A steel end plate, 1,650 mm wide, 210 high and 25.4 thick, closes a robot track and carries a buffer 715 mm to each side of its middle; each can push it outward with 63 kN. Screws hold the plate to the bed no farther out than 270 mm from the middle, with 30 mm heads in two rows, 15 and 60 mm below mid-height, and the buffers' 128 mm bodies stand out of its back at mid-height. Two stiffeners are to be welded across the back, one near the top edge and one near the bottom, standing out no more than 150 mm; that makes 160 a year.

Each buffer pushes 445 mm outside the last screws, so the plate is bent there with 63 × 0.445 = 28 kN·m. Alone it would see 1,240 N/mm² and fold.

Two ribs 115 deep bring that section down to 160 N/mm². They keep the full depth between the outer screws, ±270, and taper from there to 8 mm at ±760, as the bending falls away toward the buffers. The taper is a little quicker than the bending: about 500 from the middle the stress peaks near 190 N/mm², still well inside S355.

The thickness is 19.05, because only 30 mm is free between the lower screw heads and the plate's edge, and the welds need some of it. The same band passes clear of the buffer bodies. A flat profile with straight edges is quickly laser-cut from plate, and one shape serves top and bottom.

CAD program (OpenSCAD, mm):

```openscad
// Stop rib.
// Two of them let an end plate bear the 63 kN that each buffer can give, at 160 N/mm2 by the outer screws and 190 at most.

$fn = 96;

stop_rib = [[-760, 0], [760, 0], [760, 8], [270, 115], [-270, 115], [-760, 8]];  // behind the end plates
rib_t = 19.05;

module make_stop_rib() {
    linear_extrude(rib_t)
        polygon(stop_rib);
}

make_stop_rib();
```
